The shoulder end of a robot's lower arm has a round pocket, 282 mm across, open to the outside. On its floor are eighteen M16 screw heads, 16 mm high, on a 200 mm circle, and a grease plug. We want them covered against chips and knocks, yet within reach when a fitter checks the screws or drains the grease.

Datum is the pocket's axis and the faces under those heads. Three posts rise 20 mm from there, each with an M5 thread, on a 258 mm circle at 30°, 150° and 270°. A round boss about 81 mm across stands in the middle and rises past the posts. On one side the pocket runs on into a cable opening, which must stay free. Up to 22 mm above the datum the pocket is slightly narrower, 281 mm across.

The cover carries no load beyond a hand leaning on it. Oil mist is usual. We build 400 arms a year, one cover each.

Nothing here calls for more than a flat ring, so it is laser-cut from 2 mm mild steel and painted, with no fold and no tooling.

The outside is 278 mm, which leaves 1.5 mm to the pocket's cast wall, 281 mm across at the cover's height. The centre hole is 84 mm and clears the tapering boss by about 1.5 mm. Being round, the ring stops at the pocket's own circle and leaves the cable opening free.

On the 20 mm posts its underside lies 4 mm above the screw heads, so a leaning hand does not press it onto them. Three 5.5 mm holes take M5 screws. Three posts always seat without rocking, even on a casting, and three screws are all a fitter has to undo to reach the M16 heads and the grease plug.

CAD program (CadQuery, mm):

```python
"""Shoulder cover. z = 0 is its underside, which lies on the posts, 20 mm above the faces under the M16 heads; +z points out of the pocket."""

import cadquery as cq

CLEAR = {3: 3.4, 4: 4.5, 5: 5.5, 6: 6.6, 8: 9, 10: 11, 12: 13.5, 16: 17.5}

LOW_POCKET_D = 282
CAP_D = 80

HUB_COVER_T = 2


result = (
    cq.Workplane("XY")
    .circle((LOW_POCKET_D - 4) / 2)
    .circle((CAP_D + 4) / 2)
    .extrude(HUB_COVER_T)
    .cut(
        cq.Workplane("XY")
        .polarArray(258 / 2, 30, 360, 3)
        .circle(CLEAR[5] / 2)
        .extrude(HUB_COVER_T)
    )
)
```
